Design the body of a hand-lever air valve for a building kit. The datum is the rotor's axis, z, at the height of the lever's centreline. The centred lever points along +x.

- Rotor: a disc 18.7 mm across inside the body. Its 4.7 mm wide arm leaves toward +x and must stop at 30° each way.
- A rubber seal slides on a flat floor at z = -4.6. It covers three ports, 6 mm from the axis: one at -x and one 60° to each side.
- A cover, 1.5 mm thick, is fixed permanently at z = 2.5. Air vented inside escapes past the arm.
- Three silicone hoses, 4 x 2 mm, leave toward -x. On its nipple a hose swells to about 4.7 mm.
- Mounting: two standard pins, 4.9 mm holes along x, at y = 16 and -16, z = 0. They lead into two beams on the -x side, 24.5 mm apart, and the body passes between these.
- The next valve sits 16 mm away along z. Above the cover there may be a beam, with its underside at z = 4.1.
- 2.5 bar, no leaks past the floor.
- 180,000 a year.

Everything that needs a side core is made to run along x: the three nipples, their passages and the two mounting holes. One side core then forms them all, and the rest opens along z. The material is ABS, which moulds accurately and can be welded to a cover.

The round room is 19 mm across in a 22 mm body, so walls are about 1.5 mm. The floor is 3.8 mm thick because the air passages run inside it. They are 1.3 mm across at z = -6.5, with 1.25 mm of plastic above and below. Short upright holes lead from them to the ports.

The nipples are 3.2 mm across and 6 mm long. They follow the ports' spacing of 5.2 mm, which leaves about 0.5 mm between swollen hoses.

The arm leaves through a flared window whose edges are the 30° stops. The body is 10.9 mm high, and 12.4 mm with its cover, so valves can stack at 16 mm with 3.6 mm between them. The cover's top, at z = 4, passes under the beam with 0.1 mm to spare.

The model, in CadQuery:

```python
"""Valve housing."""

from math import cos, radians, sin, sqrt, tan
import cadquery as cq

M = 8
BEAM_W = 7.4
BEAM_T = 7.8
HOLE_D, RECESS_D, RECESS_DEPTH = 4.9, 6.2, 0.8
LAND = BEAM_T / 2 - RECESS_DEPTH  # from the middle of a hole to the floor of its recess
DRAFT, WALL = 0.6, 1.5
NIPPLE_D = 3.2
NIPPLE_BORE = 1.3
NIPPLE_L = 6
VALVE_R = 11
VALVE_ROOM = 9.5
VALVE_UNDER = -8.4
VALVE_SEAT = -4.6
VALVE_RIM = 2.5
VALVE_EAR = 2
PORT_R = 6
PORT_ANGLE = 60
PORT_Z = -6.5
VALVE_THROW = 30
ROTOR_ARM = 4.7


def polar(origin, length, angle):
    return origin[0] + length * cos(radians(angle)), origin[1] + length * sin(radians(angle))


def turned(profile):
    """A solid of revolution about z, from (radius, z) points."""
    return cq.Workplane("XZ").polyline(profile).close().revolve(360, (0, 0), (0, 1))


def lean(depth):
    return depth * tan(radians(DRAFT))


def side_core(length=M):
    """The bore of a side hole, widening toward -x."""
    return (
        cq.Workplane("YZ", origin=(M / 2 - length, 0, 0))
        .circle(HOLE_D / 2 + lean(length))
        .extrude(length, taper=DRAFT)
    )


def side_hole():
    """A pin hole along x that one side core forms from -x; its recesses are notches through the beam."""
    recesses = (
        cq.Workplane("XY", origin=(0, 0, -M / 2))
        .pushPoints([(LAND + 0.6, 0), (-LAND - 0.6, 0)])
        .rect(1.2 + 2 * lean(M / 2), RECESS_D + 2 * lean(M / 2))
        .extrude(M / 2, taper=DRAFT)
        .mirror("XY", union=True)
    )
    return side_core().union(recesses)


def nipple(length=NIPPLE_L):
    return turned([(0, 0), (NIPPLE_D / 2 + lean(length), 0), (NIPPLE_D / 2, length - 0.3), (NIPPLE_D / 2 - 0.2, length), (0, length)])


VALVE_PORTS = {name: polar((0, 0), PORT_R, 180 + turn) for name, turn in (("a", -PORT_ANGLE), ("in", 0), ("b", PORT_ANGLE))}


def valve_plan():
    side = VALVE_R - 2
    x = -sqrt(VALVE_R**2 - side**2)
    return (
        cq.Workplane("XY")
        .moveTo(-VALVE_R, -side)
        .lineTo(x, -side)
        .threePointArc((VALVE_R, 0), (x, side))
        .lineTo(-VALVE_R, side)
        .close()
    )


def lever_window():
    """What the rotor's arm sweeps; its two edges are the lever's stops."""
    root = ROTOR_ARM / 2 / sin(radians(VALVE_THROW))
    return (
        cq.Workplane("XY", origin=(0, 0, -ROTOR_ARM / 2 - 0.3))
        .polyline([(-root, 0), polar((-root, 0), 3 * VALVE_R, -VALVE_THROW), polar((-root, 0), 3 * VALVE_R, VALVE_THROW)])
        .close()
        .extrude(M)
    )


def make_valve_housing():
    ears = [(0, way * VALVE_EAR * M) for way in (1, -1)]
    plan = valve_plan()
    part = plan.extrude(VALVE_RIM, taper=DRAFT)
    part = part.union(plan.toPending().extrude(VALVE_UNDER, taper=DRAFT))
    part = part.union(
        cq.Workplane("XY").rect(2 * WALL, 2 * VALVE_EAR * M).extrude(VALVE_RIM - 0.2, both=True, taper=DRAFT)
    )
    for x, y in ears:
        ear = cq.Workplane("XY").rect(BEAM_W, BEAM_W + 0.8).extrude(BEAM_T / 2, both=True, taper=DRAFT)
        part = part.union(ear.translate((x, y, 0)))
    for x, y in ears:
        part = part.cut(side_hole().translate((x, y, 0)))
    for _, y in VALVE_PORTS.values():
        part = part.union(
            nipple(NIPPLE_L + 0.2).rotate((0, 0, 0), (0, 1, 0), -90).translate((0.2 - VALVE_R, y, PORT_Z))
        )
    part = part.cut(turned([(0, VALVE_SEAT), (VALVE_ROOM, VALVE_SEAT), (VALVE_ROOM + lean(M), M / 2), (0, M / 2)]))
    part = part.cut(lever_window())
    for x, y in VALVE_PORTS.values():
        part = part.cut(
            cq.Workplane("XY", origin=(x, y, PORT_Z - NIPPLE_BORE / 2 - 0.1)).circle(NIPPLE_BORE / 2 + 0.15).extrude(3)
        )
        part = part.cut(
            cq.Workplane("YZ", origin=(x, y, PORT_Z)).circle(NIPPLE_BORE / 2).extrude(-2 * VALVE_R)
        )
    return part


result = make_valve_housing()
```
